At full stroke the piston of an air cylinder lands on this soft stop, which sits in a ring groove in the front closure. Heights are from the groove's floor.

The groove lies between a 20 mm hub and a 30.2 mm outer wall. The wall is undercut to 31.8 mm from 0.1 to 2.1 mm, and its rim ends at 3.3 mm. The stop must snap in by hand and stay there without glue.

A raised ring on the piston, 29.5 by 21 mm, must touch at 4.4 mm. Metal meets after another 1.8 mm, which must not happen when 2.2 kg arrive at 500 mm/s with 628 N behind them. At rest the thrust can reach 1,257 N. When the piston starts back, air comes from outside the ring and has to reach the area inside it too. Grease is present, and temperatures run from 0 to 60 °C. Yearly need: 20,000.

A soft ring with a snap lip suits injection moulding in TPU, which stands grease and is flexible enough to be stripped off the mould and pressed past the rim. The ring is 30 mm outside, 22 mm inside and 4.4 mm high. Its foot has a 31.6 mm lip, 2 mm high, which catches 0.7 mm a side behind the 30.2 mm wall; a 0.8 mm chamfer leads it in. The walls have 1° of draft.

The bore leaves 1 mm round the hub, because rubber-like material hardly changes volume and must bulge somewhere.

Four radial grooves, 2 mm wide and 0.6 mm deep, let air cross the face. About 273 mm² of contact remains, so 1,257 N gives 4.6 MPa. With an assumed modulus of 20 MPa the ring yields about 1 mm at rest. The moving load takes about 1.3 mm, inside the 1.8 mm allowed; this is to be tested, cold and warm.

The model, in FreeCAD:

```python
"""Front bumper."""

import FreeCAD as App
import Part
from FreeCAD import Vector
from math import radians, tan

STROKE = 35
TRAVEL = STROKE + 0.4  # between the bumpers, so that tolerances leave the stroke at 35 +1/0
BODY_L = 29.5 + STROKE
PISTON_X = BODY_L - 13.5  # the piston's front, retracted
COLLAR_L = PISTON_X - TRAVEL
BUMPER_DRAFT = 1
BUMPER_CHAMFER = 0.8
AIR_GROOVES = 4  # across the face, so that air reaches the whole piston at the end of its stroke
AIR_GROOVE_W = 2
AIR_GROOVE_DEPTH = 0.6
FRONT_BUMPER_Z = 11.2  # floor of its groove in the collar
FRONT_BUMPER = dict(bore=22, d=30, lip_d=31.6, lip_h=2, h=COLLAR_L - FRONT_BUMPER_Z)


def xz_face(points):
    points = [Vector(x, 0, z) for x, z in points]
    return Part.Face(Part.makePolygon(points + points[:1]))


def bumper(bore, d, lip_d, lip_h, h):
    lean = tan(radians(BUMPER_DRAFT))
    profile = xz_face([(bore / 2 + lean * h, 0), (lip_d / 2 - BUMPER_CHAMFER, 0), (lip_d / 2, BUMPER_CHAMFER),
                       (lip_d / 2 - lean * (lip_h - BUMPER_CHAMFER), lip_h), (d / 2, lip_h),
                       (d / 2 - lean * (h - lip_h), h), (bore / 2, h)])
    ring = profile.revolve(Vector(0, 0, 0), Vector(0, 0, 1), 360)

    top = AIR_GROOVE_W / 2
    floor = top - AIR_GROOVE_DEPTH / tan(radians(60))
    groove = xz_face([(-top, h), (-floor, h - AIR_GROOVE_DEPTH),
                      (floor, h - AIR_GROOVE_DEPTH), (top, h)]).extrude(Vector(0, -d, 0))
    for k in range(AIR_GROOVES):
        ring = ring.cut(groove.rotated(Vector(0, 0, 0), Vector(0, 0, 1), (k + 0.5) * 360 / AIR_GROOVES))
    return ring


result = bumper(**FRONT_BUMPER)
Part.show(result)
```
